At up to 300 bar, this part closes the front of a robot's balancing cylinder and guides its 25 mm chromed rod over a 400 mm stroke. It plugs into a 50.2 mm bore in a steel head 90 mm wide, whose oil ways begin 28 mm in from the front face. The rod seal and the wiper are both 25 x 35 x 7 mm, a 3 mm wide ring seals the bore, and the rubber bellows over the rod slips on to a 54 mm neck that ends 34 mm ahead of the face. The air is full of wood dust, and the yearly need is 400.

The rod slides directly in the gland, so it is turned from cast iron bar, whose graphite helps it run on chrome without a separate bush. The guide is 42 mm long, with 0.08 mm of play.

The gland reaches 24 mm into the bore and so stays 4 mm short of the oil ways. The rod seal sits in an open pocket at the inner end, where the oil presses it home. A groove further out takes the ring that seals the bore. At the outer end, a pocket holds the wiper, which keeps dust that gets past the bellows off the guide.

Pressure acts on the bore less the rod, 1,488 mm², and pushes outward with 45 kN at 300 bar. Four M10 screws on a 62 mm square take 11 kN each. Their flange is 114 mm across and 16 mm thick, and the square still leaves 9 mm of steel between the threads and the head's sides.

The model, in CadQuery:

```python
"""Gland. z runs outward along the rod, and the head's front face lies at z = 581."""

import cadquery as cq

LEAD = 0.8  # lead-in chamfer of seats and spigots
CLEAR = {3: 3.4, 4: 4.5, 5: 5.5, 6: 6.6, 8: 9, 10: 11, 12: 13.5, 16: 17.5, 24: 26}

TUBE_BORE = 50.2
ROD_D = 25
HEAD_X = (521, 581)
WIPER = (ROD_D, ROD_D + 10, 7)  # in the gland's mouth
GLAND_NECK_D, GLAND_END = 54, HEAD_X[1] + 34
GLAND_BOLTS, GLAND_T = (62, 62), 16

# The outside and the inside as (diameter, height), both rising
outside = [
    (TUBE_BORE - 0.1, HEAD_X[1] - 24),
    (TUBE_BORE - 0.1, HEAD_X[1] - 16),
    (TUBE_BORE - 4.8, HEAD_X[1] - 16),
    (TUBE_BORE - 4.8, HEAD_X[1] - 12),
    (TUBE_BORE - 0.1, HEAD_X[1] - 12),
    (TUBE_BORE - 0.1, HEAD_X[1]),
    (114, HEAD_X[1]),
    (114, HEAD_X[1] + GLAND_T),
    (GLAND_NECK_D, HEAD_X[1] + GLAND_T),
    (GLAND_NECK_D, GLAND_END),
]
inside = [
    (ROD_D + 10, HEAD_X[1] - 24),
    (ROD_D + 10, HEAD_X[1] - 16),
    (ROD_D + 0.08, HEAD_X[1] - 16),
    (ROD_D + 0.08, GLAND_END - WIPER[2] - 1),
    (WIPER[1], GLAND_END - WIPER[2] - 1),
    (WIPER[1], GLAND_END),
]

gland = (
    cq.Workplane("XZ")
    .polyline([(d / 2, z) for d, z in outside + inside[::-1]])
    .close()
    .revolve(360, (0, 0, 0), (0, 1, 0))
)

# Lead-ins at both ends, outside and inside
gland = gland.faces("<Z or >Z").edges().chamfer(LEAD)

# Gland screws
screws = (
    cq.Workplane("XY", origin=(0, 0, HEAD_X[1] + GLAND_T))
    .rect(*GLAND_BOLTS, forConstruction=True)
    .vertices()
    .circle(CLEAR[10] / 2)
    .extrude(-GLAND_T)
)

result = gland.cut(screws)
```
